A rounded ABS cover at the front of a mobile robot gets stepped on. Two supports inside it, one each side of the middle, must carry the load down to the steel base plate. A foot can land on one alone, with 400 N; we need 600 a year.

Take the point where the cover's inner face meets the top of the plate as datum. Going up, that face leans back toward the cabinet:

- 10 mm up: 3 mm back
- 40 up: 14
- 56 up: 20
- 70 up: 31
- 78 up: 41
- 96 up: 67

The plate is 10 mm thick and has two 5.5 mm holes, 22 and 56 mm behind the datum, reached from below. The support joins the cover before the pair is put on the plate. Behind the datum there are 90 mm of free plate.

The support is a flat profile that fills the corner between cover and plate. It is ABS like the cover, so the two glue well, and it is routed from 15 mm plate: a curved edge costs nothing extra and needs no tool.

The front edge follows the cover's inner face, less 0.2 mm for glue, with an arc where the face turns over. The foot is 76 mm deep, which takes in both holes. The back is upright. At 96 mm height about 9 mm of depth remain: 400 N on 15 × 9 mm is 3 MPa, which ABS carries easily.

Two M5 threads, 17 mm deep, go up into the foot over the plate's holes. Screws from below then hold rib and cover down, with nothing to reach inside. The 15 mm thickness leaves 5 mm of plastic on each side of the thread.

The part in OpenSCAD (millimetres):

```openscad
// Toe rib.

$fn = 96;

POINT = 0.3;  // length of a 118 degree drill point, in diameters

TOE_RIB_THICK = 15;
TOE_RIB_DEEP = 76;
TOE_RIB_ROWS = [0, 10, 40, 56, 63, 70, 78, 96];
TOE_RIB_SCREWS = [-22, -56];
SCREW = 5;
PITCH = 0.8;
THREAD = 17;

// The toe's wall at each row, less the gap for glue
TOE_RIB_REACH = [-0.251, -3.424, -14.152, -19.786, -23.922, -31.104, -41.606, -67.193];
wall = [for (k = [0 : len(TOE_RIB_ROWS) - 1]) [TOE_RIB_REACH[k], TOE_RIB_ROWS[k]]];


// Centre of the circle through three points
function centre(a, b, c) =
    let (u = b - a, v = c - a, d = 2 * (u.x * v.y - u.y * v.x))
    a + [v.y * (u * u) - u.y * (v * v), u.x * (v * v) - v.x * (u * u)] / d;

// Points of the arc from a through b to c
function arc(a, b, c, steps = 24) =
    let (
        m = centre(a, b, c),
        r = norm(a - m),
        from = atan2(a.y - m.y, a.x - m.x),
        to = atan2(c.y - m.y, c.x - m.x)
    )
    [for (k = [0 : steps]) let (t = from + (to - from) * k / steps) m + r * [cos(t), sin(t)]];


// A blind tapped hole up along z, drilled three pitches deeper than its thread
module tapped(size, pitch, thread) {
    d = size - pitch;
    depth = thread + 3 * pitch;
    rotate_extrude()
        polygon([
            [0, -0.5],
            [size / 2, -0.5],
            [size / 2, thread],
            [d / 2, thread],
            [d / 2, depth],
            [0, depth + POINT * d]
        ]);
}


module toe_rib_outline() {
    polygon(concat(
        [[-TOE_RIB_DEEP, 0]],
        [for (k = [0 : 2]) wall[k]],
        arc(wall[3], wall[4], wall[5]),
        [wall[6], wall[7]],
        [[-TOE_RIB_DEEP, wall[7].y]]
    ));
}


difference() {
    linear_extrude(TOE_RIB_THICK, center = true)
        toe_rib_outline();

    for (x = TOE_RIB_SCREWS)
        translate([x, 0, 0])
            rotate([-90, 0, 0])
                tapped(SCREW, PITCH, THREAD);
}
```
